- Job: lets the drying blades of a floor scrubber trail behind it in turns and follow floors that fall to one side.
- Datum: the upright swing axis (y 0, rearward) and the underside of the lifting cradle (z 0).
- At the swing axis a bearing hub with a 28 mm spigot enters from below; a 2 mm thrust flange lies between arm and cradle.
- The lengthwise roll axis lies at z 43. A hub with the same spigot sits there. The blade mount's front face is at y 93.5, again with a 2 mm flange between.
- Travel: swing 17° each way, roll 3° each way. An M6 screw head of 10 mm stands 29 mm from each axis, behind the swing axis and to the right of the roll axis (x −29), to limit it.
- Blade edge: y 230, z −71. Loads there: 155 N up, and 400 N rearward in a snag.
- Dirty water and detergent. 300 a year.

Two axes at right angles, one above the other's plate, suggest a single strip bent up at its end. It is 8 mm stainless 304, laser-cut, bent with an inside radius of 15 mm and tumbled. Both hubs sit in 28.2 mm holes and are welded.

Curved slots round each axis take the screw heads, and their ends are the stops, so no separate stop blocks are needed. They are 10.6 mm wide, and their arcs are shortened by 0.6° at each end for that play.

The plate widens from 42 mm at the swing hub to 84 mm. Its weak line runs through the swing slot, where about 47 mm of metal remains. There the loads give 155 × 205 + 400 × 65 = 58 N m, or 115 MPa on 501 mm³. That is a little over half of the steel's yield.

The model, in build123d:

```python
"""Squeegee arm, drawn where it lies in the robot, with z up from the floor: the brief's datum is at y 247.5, z 98."""

import math
from collections import namedtuple
from build123d import *

SIDES = (1, -1)  # left, right


def rounded(points, radius):
    """A polygon with one radius, or one for each corner."""
    radii = radius if isinstance(radius, (list, tuple)) else [radius] * len(points)
    with BuildSketch() as outline:
        Polygon(*points, align=None)
        for point, r in zip(points, radii):
            if r:
                fillet(outline.vertices().sort_by_distance((*point, 0))[0], r)
    face = outline.face()
    return face if face.normal_at().Z > 0 else -face


def strip(points, thick, radius):
    """The section of a bent sheet: its middle runs through the points, and each bend has that inside radius (or one each)."""
    points = [Vector(*p) for p in points]
    ways = [(b - a).normalized() for a, b in zip(points, points[1:])]
    radii = [0, *(radius if isinstance(radius, list) else [radius] * (len(points) - 2)), 0]
    left, right = [], []
    for point, before, after, r in zip(points, [ways[0], *ways], [*ways, ways[-1]], radii):
        out = Vector(-before.Y - after.Y, before.X + after.X) * (thick / 2 / (1 + before.dot(after)))
        turn = before.cross(after).Z
        left.append((tuple(point + out)[:2], r and r + thick * (turn < 0)))
        right.append((tuple(point - out)[:2], r and r + thick * (turn > 0)))
    return rounded(*map(list, zip(*right, *left[::-1])))


def at(point, axis=(0, 0, 1), x=None):
    return (Plane(point, z_dir=axis) if x is None else Plane(point, x_dir=x, z_dir=axis)).location


def circles(d, points):
    """Holes in the sketch that is being drawn."""
    with Locations(*points):
        Circle(d / 2, mode=Mode.SUBTRACT)


Coil = namedtuple("Coil", "outer wire coils free fitted")
MIDDLE_Y = 20
BAY_HALF = 108
LINK = 110
HANGER_REACH, HANGER_PIVOTS = 13, (100, 146)
CRADLE_T = 4
CRADLE_PIVOTS = (20, 66)
YOKE_Y = 44
GUIDE_PITCH = 56
YOKE_WALL = 3
YOKE_PIN_DROP = 15
STOP_SLEEVE = 31
DECK_GUIDE, SQUEEGEE_GUIDE = 60, 100  # lengths: the deck has 26 of spring travel, the squeegee 66
DECK_SPRING = Coil(20, 2.2, 9, 63, DECK_GUIDE - YOKE_WALL)
SQUEEGEE_SPRING = Coil(20, 1.4, 14, 120, SQUEEGEE_GUIDE - YOKE_WALL)
ACTUATOR_SHUT = 180
ACTUATOR_REACH = 64
DECK_Z, CARRIER_Z = 74, 98  # undersides of the two cradles
DECK_UP = 38
CARRIER_UP = 22


class Lift:
    """Where the parts of one lift lie; way is -1 for the deck, ahead of the hangers, and 1 for the squeegee, and out is how far its rod stands out."""

    def __init__(self, way, z, out, spring):
        self.fitted, self.travel = spring.fitted, spring.fitted - STOP_SLEEVE
        self.way, self.out, self.hanger_y = way, out, MIDDLE_Y + way * HANGER_REACH
        rise = z + CRADLE_PIVOTS[0] - HANGER_PIVOTS[0]
        self.y = self.hanger_y + way * math.sqrt(LINK**2 - rise**2)
        self.cradle = Location((0, self.y, z), (0, 0, 90 - 90 * way))
        self.fixed = [(0, self.hanger_y, h) for h in HANGER_PIVOTS]
        self.moving = [(0, self.y, z + h) for h in CRADLE_PIVOTS]
        self.links = [Location(p, (0, 0, 90 - 90 * way)) * Rotation(math.degrees(math.asin(rise / LINK)), 0, 0) for p in self.fixed]
        self.foot = Vector(0, self.y + way * YOKE_Y, z + CRADLE_T + spring.fitted - YOKE_PIN_DROP)
        self.head = Vector(0, MIDDLE_Y + way * (BAY_HALF + ACTUATOR_REACH), self.foot.Z + ACTUATOR_SHUT + out)
        self.axis = (self.foot - self.head).normalized()
        self.actuator = at(self.head, self.axis, Vector(way, 0, 0).cross(self.axis))

    def point(self, x, y, z):
        return (self.cradle * Location((x, y, z))).position

    def guides(self, z):
        return [at(self.point(0, YOKE_Y + k * GUIDE_PITCH / 2, z)) for k in SIDES]


DECK, SQUEEGEE = LIFTS = Lift(-1, DECK_Z, DECK_UP, DECK_SPRING), Lift(1, CARRIER_Z, CARRIER_UP, SQUEEGEE_SPRING)
SWING_Y = 106
SWING = 17
STOP_R = 29
ARM_T = 8
THRUST_T = 2
SWING_SPIGOT = 28
THRUST_R = 20
SWING_AT = SQUEEGEE.point(0, SWING_Y, 0)
ROLL_Y = 341
ROLL_Z = 141
ROLL = 3
ARM_HALF = 42
ARM_BEND = 15
BEAM_Z = CARRIER_Z - THRUST_T


def roll_leg(y, end, plan):
    """A plate with its top at BEAM_Z that reaches to y = end, with that outline, and is bent up at y to carry the roll pivot."""
    z, high = BEAM_Z - ARM_T / 2, ROLL_Z + THRUST_R + 2
    with BuildPart() as leg:
        with BuildSketch(Plane.YZ):
            add(strip([(end, z), (y, z), (y, high)], ARM_T, ARM_BEND))
        extrude(amount=100, both=True)
        extrude(plan, amount=high, mode=Mode.INTERSECT)
        fillet(leg.edges().filter_by(Axis.Y).group_by(Axis.Z)[-1], 10)
    return leg.part


def stop_slot(centre, middle, swing):
    """The head of a screw runs in it; its ends are the stops."""
    with BuildSketch() as slot:
        SlotArc(Edge.make_circle(STOP_R, Plane((*centre, 0)), middle - swing + 0.6, middle + swing - 0.6), 10.6)
    return slot.sketch


y, leg = SWING_AT.Y, ROLL_Y - THRUST_T - ARM_T / 2
with BuildSketch() as plan:
    add(rounded([(-21, y), (21, y), (ARM_HALF, y + 35), (ARM_HALF, ROLL_Y), (-ARM_HALF, ROLL_Y), (-ARM_HALF, y + 35)], [0, 0, 20, 0, 0, 20]))
    with Locations((0, y)):
        Circle(21)
    circles(SWING_SPIGOT + 0.2, [(0, y)])
    add(stop_slot((0, y), 90, SWING), mode=Mode.SUBTRACT)
with BuildPart() as arm:
    add(roll_leg(leg, y - 30, plan.sketch))
    with BuildSketch(Plane.XZ.offset(-leg)):
        with Locations((0, ROLL_Z)):
            Circle(SWING_SPIGOT / 2 + 0.1)
        add(stop_slot((0, ROLL_Z), 180, ROLL))
    extrude(amount=ARM_T / 2, both=True, mode=Mode.SUBTRACT)

result = arm.part
```
